I'd like you to take the small follower that tilts a hand plane's blade. It sits on a lever and pushes sideways on the blade's slot, with up to 245 N.

The datum is the lever's upper face. The lever is 1.5 mm thick and has a 3 mm hole for you, countersunk at 90° to 4.4 mm on its lower side. That side slides on a flat floor, so nothing may project from it. The blade lies from 2.1 to 5.3 mm above the datum, and its slot is 12 mm wide. Another plate covers the slot, resting on the blade's upper face, and must not be lifted.

The blade also slides lengthwise past the follower when its depth is set. Slack here is felt by the user. It must not rust fast in damp workshops. One per plane, 1,500 a year.

Slack in the slot is lost tilt, so the disc is 11.7 mm across in the 12 mm slot. That 0.3 mm in all still lets the blade slide past. Being round, it bears in the same way at any angle of the lever.

It is 4.5 mm high. The top stays 0.8 mm below the covering plate, and the disc overlaps the blade's thickness by 2.4 mm. A 0.4 mm chamfer on the upper edge leads it into the slot.

A 3 mm spigot passes through the lever and is riveted over into the countersink, where it ends flush. The 245 N puts about 245 / 7.1 = 35 MPa of shear in the spigot, and the wide shoulder resists tipping.

Disc and spigot are turned in one piece from 304 stainless, which is ductile enough to rivet cold. The model shows the spigot as riveted, with a head that would not pass the hole. It is turned straight, to slip into the 3 mm hole, and 1.9 mm long: the 0.4 mm that stands out below the lever fills the countersink.

The model, in CadQuery:

```python
"""Lateral disc, drawn as riveted. The spigot is turned straight, 1.9 mm long."""

import cadquery as cq

LEVER_T = 1.5
DISC_D = 11.7
DISC_T = 4.5
SPIGOT_D = 3
SPIGOT_HEAD_D = 4.4

DISC = [(0, -LEVER_T), (SPIGOT_HEAD_D / 2, -LEVER_T), (SPIGOT_D / 2, (SPIGOT_HEAD_D - SPIGOT_D) / 2 - LEVER_T), (SPIGOT_D / 2, 0), (DISC_D / 2, 0),
        (DISC_D / 2, DISC_T - 0.4), (DISC_D / 2 - 0.4, DISC_T), (0, DISC_T)]

result = cq.Workplane("XZ").polyline(DISC).close().revolve(360, (0, 0), (0, 1))
```
